- Passes an actuator's push to the back of a right hand and holds a bar in the palm.
- Datum: above the back of the hand on its midline; u toward the fingers, y toward the thumb, w outward.
- Hand: up to 90 broad; a 2 mm pad of 24 × 24 lies between it and the bracket, touching the hand at w −8. The thumb must move freely.
- Actuator foot: two M2 screws at u 4.2, y ±3.5, w 3.0, on a plane tilted 5.1° up toward the fingers.
- Palm bar: axis along y at u 52.3, w −41.6, on the little-finger side. Its end is Ø5.95 with an M3 thread and must be held fast. A hub runs against the bracket at y −45.
- Load: 4.7 N at the middle of the bar, 45 mm from that face; about 0.4 N m at the actuator foot.
- Taken apart for service; 20 a year, each to one hand.

The thumb decides the shape: an arch 93 mm wide inside, with a full side arm only on the little-finger side and a short lip on the other. The loaded half has walls of 4.4 mm over the hand and 5.5 mm down the side. The thumb half carries little and has 1.8 and 2.0 mm. A hand 90 mm broad has only 1.5 mm of room on each side and no pad there, and square edges would chafe it where it leans against them. So the edges that face the skin have a radius of 0.9 mm along the side arm and round the lip's end. In the arch's corners and on the boss's upper edge they are still square, and the rounding ends there in sharp steps up to 0.9 mm deep: these must be smoothed with a file and abrasive paper before the bracket is worn.

The arm ends in a boss with a reamed 6 mm socket, 6.5 mm deep. An M3 screw from outside draws the bar's end to the bottom, where 2.5 mm of floor remains under the head. A raised face of Ø11 runs against the hub.

A small post brings the actuator's screws to their tilted plane. They are undone for service, so they go into heat-set brass inserts. The seat over the pad is 6 mm thick, lightened by three slots.

PA12 powder printing follows each hand's measure without tooling. The layers lie along the side arm, so that its bending does not open them.

The part in FreeCAD (millimetres):

```python
"""Hand bracket."""

import math
import FreeCAD as App
import Part
from FreeCAD import Vector

EDGE = 0.9  # radius on the edges that face the skin, on the seat's edges along u, and in the corners of its slots
LEAD = 0.4  # lead-in at sockets and bores
INSERT_OVER, INSERT_L = 1.0, 4.0  # heat-set inserts: their hole is so much wider than the thread
M3_CLEAR = 3.4
M2 = 2.0
RIBS, FAN, FIRST_RIB = 8, 3.7, 5.0
BASE_R = 166.0
FIRST_FOOT = (-23.0, 0, 98.9)
FRONT_SCREWS = (9.0, 3.5)
HAND_AT, HAND_SLOPE = (50.3, 0, 71.4), 36.0
HAND_W, ARCH_R, ARCH_CORNER, ARCH_TOP = 93.0, 150.0, 9.0, -1.4
ARM_WALLS, THUMB_WALLS = (4.4, 5.5), (1.8, 2.0)  # of the arch and of its side
THUMB_LIP = [(6.2, -9.5), (6.2, -14), (20.4, -14)]
BAND_REAR = [(-1, 1), (-1, -2.8), (3.6, -5.7), (10, -7.9)]
BAND_TRIM = [(-2, -15), (1.4, -26), (5, -34.5), (11, -41.5)]  # seen from above: it blunts the band's rear edge, which would run out to nothing
HEEL_TRIM = [(4, -30), (4, -45.5), BAND_TRIM[-1], (BAND_TRIM[-1][0], -30)]  # likewise under the notch, inside the side arm, where the edge faces the skin
NOTCH = [(10, -7.9), (11, -9.3), (10, -10.7)]
ARM_REAR = [(5, -15.3), (8.6, -17.8), (15.1, -21.7), (27.7, -29.2), (33.7, -33), (39, -38)]
ARM_FRONT = [(44, -30), (31.1, -23.5), (24.1, -19.8), (19.4, -16.3)]
BAND_FRONT = [(19.4, -16.3), (19.7, -11.5), (21.5, -7.6), (24.5, -4.4), (26, 1)]
ARM_HEEL, ARM_CORNER = (5, -11.5), 1.5
THUMB_FRONT = [(20.4, -9.5), *BAND_FRONT[-2:]]
# Seen from the side, where the edges that face the skin are round: the side arm below the arch's corner, and the lip's end
ARM_SKIN = [(0, -50), (60, -50), (60, -15), (23.5, -15), (19.5, -19.5), (17, -17.3), (0, -17.3)]
LIP_SKIN = [(0, -50), (30, -50), (30, -11.2), (0, -11.2)]
OVAL, OVAL_AT, OVAL_GROOVE, OVAL_DEPTH = (10.0, 3.4), (13.0, -13.9), 1.0, 1.5  # a sunk outline on the side arm
BOSS_W, BOSS_L, BOSS_T, BOSS_SLOPE = 11.5, 14.0, 8.5, 31.0
BOSS_FACE_D, BOSS_FACE_T = 11.0, 1.5  # on its inner side, against the hub
SEAT_U, SEAT_W, SEAT_T = (-1.0, 27.0), 27.0, 6.0
SEAT_SLOT, SEAT_SLOTS, SEAT_PITCH, SEAT_SLOTS_U = (4.0, 22.0, 4.2), 3, 5.2, 17.5  # they lighten the seat, under its pad
POST_U, POST_W = (-0.5, 9.0), 14.0  # under the actuator's foot
SPRING_Y = -41.0
PIVOT = (68.2, 7.0)
PIVOT_BORE = 6.0
SOCKET_L = 6.5
HEAD_ROOM = (7.0, 1.0)
X, Y, Z = Vector(1, 0, 0), Vector(0, 1, 0), Vector(0, 0, 1)


def place(at, angle=0):
    """A place turned so many degrees about y."""
    return App.Placement(Vector(*at), App.Rotation(Y, angle))


HAND = place(HAND_AT, HAND_SLOPE)
PALM = Vector(PIVOT[0], SPRING_Y, PIVOT[1])
BOSS_FACE_Y = BOSS_FACE_T - HAND_W / 2


def fanned(angle):
    """A place on the actuator's curved underside, so many degrees further round it."""
    return place((0, 0, -BASE_R), angle) * place((0, 0, BASE_R))


def rib_place(k):
    return place(FIRST_FOOT, FIRST_RIB) * fanned(k * FAN)


FRONT_TAB = rib_place(RIBS - 1)
FRONT_HOLES = [(FRONT_SCREWS[0], s * FRONT_SCREWS[1]) for s in (-1, 1)]


def side_view(points, y=0):
    return [Vector(p[0], y, p[1]) for p in points]


def top_view(points, z):
    return [Vector(p[0], p[1], z) for p in points]


def lines(points):
    return [Part.LineSegment(a, b).toShape() for a, b in zip(points, points[1:])]


def arc(a, b, c):
    return Part.Arc(a, b, c).toShape()


def spline(points):
    curve = Part.BSplineCurve()
    curve.interpolate(points)
    return curve.toShape()


def prism(edges, direction):
    return Part.Face(Part.Wire(edges)).extrude(direction)


def rounded(edges, corner, radius):
    """A profile's edges, with an arc of this radius in the corner."""
    k = [e.valueAt(e.LastParameter).isEqual(corner, 1e-6) for e in edges].index(True)
    first, second = edges[k], edges[k + 1]
    far, near = first.FirstParameter, first.LastParameter
    axis = first.tangentAt(near).cross(second.tangentAt(second.FirstParameter))
    axis.normalize()

    def centre_at(t):
        return first.valueAt(t) + axis.cross(first.tangentAt(t)) * radius

    # the arc's centre is as far from the second edge as from the first
    for _ in range(50):
        t = (far + near) / 2
        if Part.Vertex(centre_at(t)).distToShape(second)[0] > radius:
            far = t
        else:
            near = t
    centre = centre_at(far)
    t = second.Curve.parameter(centre)
    start, end = first.valueAt(far), second.valueAt(t)
    outward = (start + end) * 0.5 - centre
    outward.normalize()
    return edges[:k] + [
        first.Curve.toShape(first.FirstParameter, far),
        arc(start, centre + outward * radius, end),
        second.Curve.toShape(t, second.LastParameter),
    ] + edges[k + 2:]


def rounded_box(length, width, height, at, axis, radius):
    """A box whose edges along the axis are round."""
    box = Part.makeBox(length, width, height, at)
    return box.makeFillet(radius, [e for e in box.Edges if e.tangentAt(e.FirstParameter).cross(axis).Length < 1e-6])


def arch_section(half, inset=0.0):
    """The bracket's section so far inside its crown, drawn out along x."""
    top, radius, corner = ARCH_TOP - inset, ARCH_R - inset, ARCH_CORNER - inset
    middle = top - radius
    y = half - corner
    z = middle + math.sqrt((radius - corner)**2 - y**2)
    turn = math.atan2(z - middle, y)

    def point(y, z):
        return Vector(-HAND_W, y, z)

    joint = (radius * math.cos(turn), middle + radius * math.sin(turn))
    bend = (y + corner * math.cos(turn / 2), z + corner * math.sin(turn / 2))
    edges = [
        arc(point(-joint[0], joint[1]), point(0, top), point(*joint)),
        arc(point(*joint), point(*bend), point(half, z)),
        *lines([point(half, z), point(half, -HAND_W), point(-half, -HAND_W), point(-half, z)]),
        arc(point(-half, z), point(-bend[0], bend[1]), point(-joint[0], joint[1])),
    ]
    return prism(edges, X * (2 * HAND_W))


def half_arch(outline, walls):
    """What the outline covers of the arch over the hand."""
    arch = arch_section(HAND_W / 2 + walls[1]).cut(arch_section(HAND_W / 2, walls[0]))
    return arch.common(outline)


def skin_side(face):
    """Lowest for the face that looks inward from furthest out."""
    u0, u1, v0, v1 = face.ParameterRange
    return face.normalAt((u0 + u1) / 2, (v0 + v1) / 2).y * face.CenterOfMass.y


def eased(half, zone):
    """A half of the arch, whose edges that face the skin are round within this zone."""
    room = prism(lines(side_view(zone + zone[:1], -HAND_W)), Y * (2 * HAND_W))
    side = half.common(room)
    skin = min(side.Faces, key=skin_side)
    # the straight edges are cuts, or lie in the boss; only the lip's tip is tangent to its corners, and is rounded with them
    side = side.makeFillet(EDGE, [e for e in skin.Edges if not isinstance(e.Curve, Part.Line)])
    return half.cut(room).fuse(side)


def oval(length, width):
    """A slot's outline sunk into the side arm."""
    u, w = OVAL_AT
    r = width / 2
    a = length / 2 - r
    p = side_view(
        [(u - a, w + r), (u + a, w + r), (u + a + r, w), (u + a, w - r), (u - a, w - r), (u - a - r, w)],
        inner - ARM_WALLS[1],
    )
    return prism([*lines(p[:2]), arc(*p[1:4]), *lines(p[3:5]), arc(p[4], p[5], p[0])], Y * OVAL_DEPTH)


u, _, w = HAND.inverse().multVec(PALM)
inner = -HAND_W / 2

# little-finger side: notch and side arm
near = [
    *lines(side_view(BAND_REAR)),
    arc(*side_view(NOTCH)),
    *lines(side_view([NOTCH[-1], ARM_HEEL, ARM_REAR[0]])),
    spline(side_view(ARM_REAR)),
    *lines(side_view([ARM_REAR[-1], ARM_FRONT[0]])),
    spline(side_view(ARM_FRONT)),
    spline(side_view(BAND_FRONT)),
    *lines(side_view([BAND_FRONT[-1], BAND_REAR[0]])),
]
for p in side_view([ARM_HEEL, ARM_REAR[0], ARM_FRONT[-1]]):
    near = rounded(near, p, ARM_CORNER)
arm = prism(near, Y * -HAND_W)
trim = [
    spline(top_view(BAND_TRIM, NOTCH[1][1])),
    *lines(top_view([BAND_TRIM[-1], (BAND_TRIM[-1][0], -HAND_W), (BAND_TRIM[0][0], -HAND_W), BAND_TRIM[0]], NOTCH[1][1])),
]
arm = arm.cut(prism(trim, Z * (2 * SEAT_T)))
arm = arm.cut(prism(lines(top_view(HEEL_TRIM + HEEL_TRIM[:1], NOTCH[1][1])), Z * -SEAT_T))

# thumb side: a short lip that leaves the thumb free
far = lines(side_view([*BAND_REAR[:-1], *THUMB_LIP, *THUMB_FRONT, BAND_REAR[0]]))
for p in side_view(THUMB_LIP[1:]):
    far = rounded(far, p, 2 * ARM_CORNER)
thumb = prism(far, Y * HAND_W)

tab = HAND.inverse() * FRONT_TAB
post = rounded_box(POST_U[1] - POST_U[0], POST_W, SEAT_T, Vector(POST_U[0], -POST_W / 2, -1), Z, ARM_CORNER)
post = post.cut(Part.makeBox(60, 60, 30, Vector(-30, -30, 0)).transformed(tab.toMatrix()))

# seat on the crown, with the post of the actuator's foot
seat = rounded_box(SEAT_U[1] - SEAT_U[0], SEAT_W, SEAT_T, Vector(SEAT_U[0], -SEAT_W / 2, -SEAT_T), X, EDGE)
bracket = seat.fuse(post)
bracket = bracket.fuse(eased(half_arch(arm, ARM_WALLS), ARM_SKIN))
bracket = bracket.fuse(eased(half_arch(thumb, THUMB_WALLS), LIP_SKIN))
for k in range(SEAT_SLOTS):
    slot_u = SEAT_SLOTS_U + (k - (SEAT_SLOTS - 1) / 2) * SEAT_PITCH
    corner = Vector(slot_u - SEAT_SLOT[0] / 2, -SEAT_SLOT[1] / 2, -SEAT_T - SEAT_SLOT[2])
    bracket = bracket.cut(rounded_box(SEAT_SLOT[0], SEAT_SLOT[1], 2 * SEAT_SLOT[2], corner, Z, EDGE))
for hole in FRONT_HOLES:
    at = tab.multVec(Vector(hole[0], hole[1], 0))
    bracket = bracket.cut(Part.makeCylinder((M2 + INSERT_OVER) / 2, INSERT_L + 1, at, tab.Rotation.multVec(-Z)))
bracket = bracket.cut(oval(*OVAL).cut(oval(*[size - 2 * OVAL_GROOVE for size in OVAL])))

# boss of the palm pivot, with the bar's socket
slope = math.radians(BOSS_SLOPE)
centre = Vector(u, inner, w)
back = Vector(-math.cos(slope), 0, math.sin(slope))
across = Vector(math.sin(slope), 0, math.cos(slope)) * (BOSS_W / 2)
boss = prism([
    *lines([centre + across, centre + across + back * BOSS_L, centre - across + back * BOSS_L, centre - across]),
    arc(centre - across, centre - back * (BOSS_W / 2), centre + across),
], Y * -BOSS_T)
boss = boss.makeChamfer(LEAD, [e for e in boss.Edges if abs(e.CenterOfMass.y - (inner - BOSS_T)) < 1e-4])
bracket = bracket.fuse(boss)
bracket = bracket.fuse(Part.makeCylinder(BOSS_FACE_D / 2, BOSS_FACE_T, centre, Y))
socket = Vector(u, BOSS_FACE_Y, w)
bracket = bracket.cut(Part.makeCylinder(PIVOT_BORE / 2, SOCKET_L, socket, -Y))
bracket = bracket.cut(Part.makeCone(PIVOT_BORE / 2 + LEAD, PIVOT_BORE / 2, LEAD, socket, -Y))
head = Vector(u, inner - BOSS_T, w)
bracket = bracket.cut(Part.makeCylinder(M3_CLEAR / 2, BOSS_T, head, Y))
bracket = bracket.cut(Part.makeCylinder(HEAD_ROOM[0] / 2, HEAD_ROOM[1], head, Y))

result = bracket.removeSplitter()
Part.show(result)
```
